In front of a sweeper's roller, a hanging flap keeps sand and stones from flying out forward. An actuator swings it up when cans come.

Heights are above the road, widths from the middle.
- It covers a chute opening 740 mm wide, whose steel lower edge is 100 up.
- It is clamped to the back of a square bar by four M4 screws at ±105 and ±315, 118 up, under a steel strip 700 long and 20 high.
- The bar turns between two hinge ears. They stand from 357 to 370 out and are 14 mm in radius round the screws' height.
- The gap to the road should be under 10 mm and be reset as the edge wears.
- The flap drags over grit and dropped kerbs at walking pace, wet or dry.

A fitter changes it with one key. 100 a year, plus spares.

The edge rubs on grit, so the flap is natural rubber, which wears slowly and folds back over kerbs. It does age in sunlight, but it is a wearing part anyway. Laser-cutting it from 4 mm sheet needs no tool, which suits 100 a year and spares in any number.

It is 740 mm wide, the full opening. It hangs from 130 mm to 6 mm above the road, so it overlaps the chute's edge by 30 mm and leaves a small gap below.

The four screw holes are upright slots, 10 × 4.5 mm, set 2 mm high. With the screws loosened, the flap can be let down nearly 5 mm as the edge wears.

At each upper corner a notch takes out 18 mm of width and 30 mm of height. Without it the rubber would foul the hinge ears, which stand at that height. The notches stop just outside the clamping strip's ends. In them the rubber only comes level with the chute's edge and doesn't overlap it; fully let down, the flap leaves a slit 18 mm wide and nearly 5 mm high at each end. So it then fails to cover the full opening. The notches can't be made 5 mm shallower, as the ears reach down to 104 mm. Instead the chute's front sheet must get a tab at each end of its lower edge, 18 mm wide and 10 mm deep. The tabs reach down to 90 mm, and the let-down rubber, at about 95 mm there, still overlaps them by 5 mm.

CAD program (FreeCAD, mm):

```python
"""Litter flap. The origin lies at mid-width and at the screws' height, 118 above the road; y points up and z rearward."""

import FreeCAD as App
import Part
from FreeCAD import Vector

SIDES = (1, -1)  # left, right
CLEAR = {3: 3.4, 4: 4.5, 5: 5.5, 6: 6.6, 8: 9, 10: 11, 12: 13}  # clearance holes, ISO 273
CHUTE_X = 370
FLAP_T = 4
FLAP_Z = (6, 130)
FLAP_SCREW_Z = 118
LONG_FLAP = (2 * CHUTE_X, (-315, -105, 105, 315))


def rounded_plate(x, y, length, width, radius):
    plate = Part.makeBox(length, width, FLAP_T, Vector(x - length / 2, y - width / 2, 0))
    corners = [e for e in plate.Edges if e.BoundBox.ZLength > FLAP_T / 2]
    return plate.makeFillet(radius, corners)


def upright_slot(x, y, length, width):
    r = width / 2
    h = length / 2 - r
    outline = Part.Wire([
        Part.LineSegment(Vector(x + r, y - h, 0), Vector(x + r, y + h, 0)).toShape(),
        Part.Arc(Vector(x + r, y + h, 0), Vector(x, y + h + r, 0), Vector(x - r, y + h, 0)).toShape(),
        Part.LineSegment(Vector(x - r, y + h, 0), Vector(x - r, y - h, 0)).toShape(),
        Part.Arc(Vector(x - r, y - h, 0), Vector(x, y - h - r, 0), Vector(x + r, y - h, 0)).toShape(),
    ])
    return Part.Face(outline).extrude(Vector(0, 0, FLAP_T))


def flap(length, screws, notches=()):
    rubber = rounded_plate(0, sum(FLAP_Z) / 2 - FLAP_SCREW_Z, length, FLAP_Z[1] - FLAP_Z[0], 3)
    for x in screws:  # slots take up wear
        rubber = rubber.cut(upright_slot(x, 2, 10, CLEAR[4]))
    for x in notches:
        rubber = rubber.cut(rounded_plate(x, 0, 36, 36, 3))
    return rubber


result = flap(*LONG_FLAP, [s * CHUTE_X for s in SIDES])
Part.show(result)
```
